A dome camera watches the landing deck from beside the station's roof. It needs a support that reaches out from under the roof's edge.

Measure y outward from the deck's centre and x along the edge, with z = 0 at the underside of the roof's lining.
- The lining ends at y 868. An M5 thread lies behind it at x 0, y 846.
- An aluminium ledge with 3.3 mm pilot holes at x ±35, y 914 is packed out to z 0. The roof's outer face is at y 930.
- The camera stands on z 0 at x 0, y 1,085. Its base is 72 mm across, with four M5 threads on a 36 mm square, and its cable leaves downward at the centre.

It weighs 2.2 kg. A storm pushes it with about 40 N, 230 mm above its base. Rain and sun all year; 60 pieces yearly.

All the faces to be joined lie in one plane, so the arm is a flat laser-cut plate, 100 mm wide, 305 mm long and 5 mm thick. It is 6061, which stands the weather uncoated.

The worst section is at the two outer screws. Weight gives 21.6 N x 171 mm = 3.7 N m there and the storm adds 9.2 N m. With two 4.8 mm holes taken out, the section modulus is 377 mm3, so the stress is 34 MPa.

The inner screw at y 846 and the outer pair at y 914 hold the moment over 68 mm. The pair also stops the arm from swinging sideways. The 5.5 mm holes for the M5 screws leave some play for alignment. Under the camera a 22 mm hole passes the cable straight down. The plate ends 45 mm beyond the camera's axis, so its whole base is supported, and the corners are rounded to 12 mm.

The part in CadQuery (millimetres):

```python
"""Camera arm. Here z = 0 is its underside; its top face, at z = 5, lies on the brief's z = 0."""

import cadquery as cq

SIDES = (1, -1)
RIM_SIDE = 930
RIM_RETURN = 825
CAMERA_X = -1085
BEAM_AT = 670
BRACKET_SCREW = 846


def grid(across, along):
    return [(sx * across / 2, sy * along / 2) for sx in SIDES for sy in SIDES]


RIM_BOLTS = [(x, BRACKET_SCREW) for x in (BEAM_AT, 0, -BEAM_AT)]  # M5 threads along the roof's edge; the arm uses the middle one
ARM_SCREWS = [(s * 35, RIM_SIDE - 16) for s in SIDES]
CAMERA_BOLTS = grid(36, 36)


def moved(places, x, y):
    return [(x + u, y + v) for u, v in places]


result = (
    cq.Workplane("XY", origin=(0, RIM_RETURN, 0))
    .box(100, 45 - CAMERA_X - RIM_RETURN, 5, centered=(True, False, False))
    .edges("|Z")
    .fillet(12)
    .faces(">Z")
    .workplane(origin=(0, 0, 0))
    .pushPoints(ARM_SCREWS)
    .hole(4.8)
    .pushPoints([RIM_BOLTS[1], *moved(CAMERA_BOLTS, 0, -CAMERA_X)])
    .hole(5.5)
    .pushPoints([(0, -CAMERA_X)])
    .hole(22)
)
```
